Please design the clockwise propeller (seen from above) for a 74 g toy quadcopter. Each craft has two, so 200,000 a year.

Take the top face of the motor can as datum. A steel shaft, 1.0 mm in diameter, ends 5 mm above it, and the motor's bush stands 0.3 mm proud. A plastic cap surrounds the shaft up to 1.2 mm, with a 5.4 mm hole. One support arm passes below the blades, and its top rises to 1.9 mm near their tips. The propeller turns in a round opening of 64 mm whose rim runs from 0.3 mm below the datum to 7.2 mm above. The blades must stay within that depth.

It has to lift 18.5 g at about 18,000 rpm on no more than 1.05 mN m, and run up to 22,300 rpm and 1.5 mN m. It will strike furniture, and a parent must be able to pull it off and push on another by hand.

At 59.8 mm across, the two blades clear the opening by 2.1 mm. In a hover the air passes down through the disc at about 5.2 m/s. At 21 mm radius the blade moves at 40 m/s, so the inflow angle is 7.5 degrees, and a pitch of 15 degrees leaves as much again for lift. The pitch follows the inflow, from 25 degrees at 6 mm radius to about 12 at the tip.

The chord peaks near 7.9 mm. The section has 3% camber and a round nose, and its trailing edge is 0.55 mm thick so that the mould fills.

I injection mould it in PP, which bends in a knock. At full speed the pull in the blade is under 3 MPa.

The 4.2 mm hub has a 0.95 mm press bore. The shaft's end stops on a step 4.4 mm up, which holds the hub 0.3 mm above the bush. A 0.6 mm vent lets air out as it is pushed on.

The model, in CadQuery:

```python
"""Propeller A. Turns clockwise, seen from above.

z = 0 is the hub's lower end, 0.6 mm above the top face of the motor can.
MOTOR_Z, MOTOR_TOP and HUB_Z are heights above the ground on which the craft stands.
"""

import math
import cadquery as cq

MOTOR_L = 17
MOTOR_Z = 4.8
SHAFT_OUT = 5
MOTOR_TOP = MOTOR_Z + MOTOR_L
HUB_D, HUB_Z, HUB_H, HUB_WAIST, VENT_D = 4.2, 22.4, 6.6, (1.7, 5.4), 0.6
HUB_BORE = 0.95
PROP_R, TIP_R, BLADE_Z, CAMBER = 29.9, 1.2, 4, 0.03
BLADE_EDGE = 0.55  # the trailing edge, thick enough to fill
AEROFOIL = [(0.04, 0.48), (0.16, 0.87), (0.36, 1), (0.64, 0.92)]
BLADE = [(1, 4.2, 35, 1.3), (6, 6.7, 25, 1.1), (11, 7.6, 20, 1), (16, 7.9, 17, 0.95), (21, 7.5, 15, 0.9), (26, 6.3, 13, 0.9), (31, 4.6, 12, 0.85)]


def blade_point(chord, pitch, hand, share, lift=0):
    """A point above a blade's camber line, that share of the chord behind its nose; hand 1 turns anticlockwise."""
    ahead, camber = (0.5 - share) * chord, CAMBER * chord * (4 * share * (1 - share) - 0.5)
    return hand * ahead * math.cos(math.radians(pitch)), BLADE_Z + ahead * math.sin(math.radians(pitch)) + camber + lift


hand = -1

sections = []
for r, chord, pitch, thick in BLADE:
    back = [(share, part * thick / 2) for share, part in AEROFOIL] + [(1, BLADE_EDGE / 2)]
    points = [(share, -lift) for share, lift in reversed(back)] + [(0, 0)] + back
    skin = [blade_point(chord, pitch, hand, *point) for point in points]
    section = cq.Workplane("YZ", origin=(r, 0, 0)).spline(skin, parameters=list(range(len(skin)))).close()
    sections.append(section.val())
blade = cq.Workplane(obj=cq.Solid.makeLoft(sections))

# Tip with rounded corners
tip = (
    cq.Workplane("XY")
    .polyline([(0, -6), (PROP_R - 5, -6), (PROP_R, -2.2), (PROP_R, 2.2), (PROP_R - 5, 6), (0, 6)])
    .close()
    .extrude(HUB_H)
    .edges("|Z and >X")
    .fillet(TIP_R)
)
blade = blade.intersect(tip)

hub = (
    cq.Workplane("YZ")
    .polyline([(0, 0), (HUB_D / 2 - 0.1, 0), (HUB_D / 2, HUB_WAIST[0]), (HUB_D / 2, HUB_WAIST[1]), (HUB_D / 2 - 0.05, HUB_H), (0, HUB_H)])
    .close()
    .revolve(360, (0, 0, 0), (0, 1, 0))
    .faces(">Z")
    .edges()
    .fillet(0.8)
)

# Press bore with lead-in; the shaft's end stops on the step to the vent
bore, depth = HUB_BORE / 2, MOTOR_TOP + SHAFT_OUT - HUB_Z
shaft = (
    cq.Workplane("XZ")
    .polyline([(0, 0), (bore + 0.3, 0), (bore, 0.3), (bore, depth), (VENT_D / 2, depth), (VENT_D / 2, HUB_H), (0, HUB_H)])
    .close()
    .revolve(360, (0, 0, 0), (0, 1, 0))
)

result = hub.union(blade).union(blade.rotate((0, 0, 0), (0, 0, 1), 180)).cut(shaft)
```
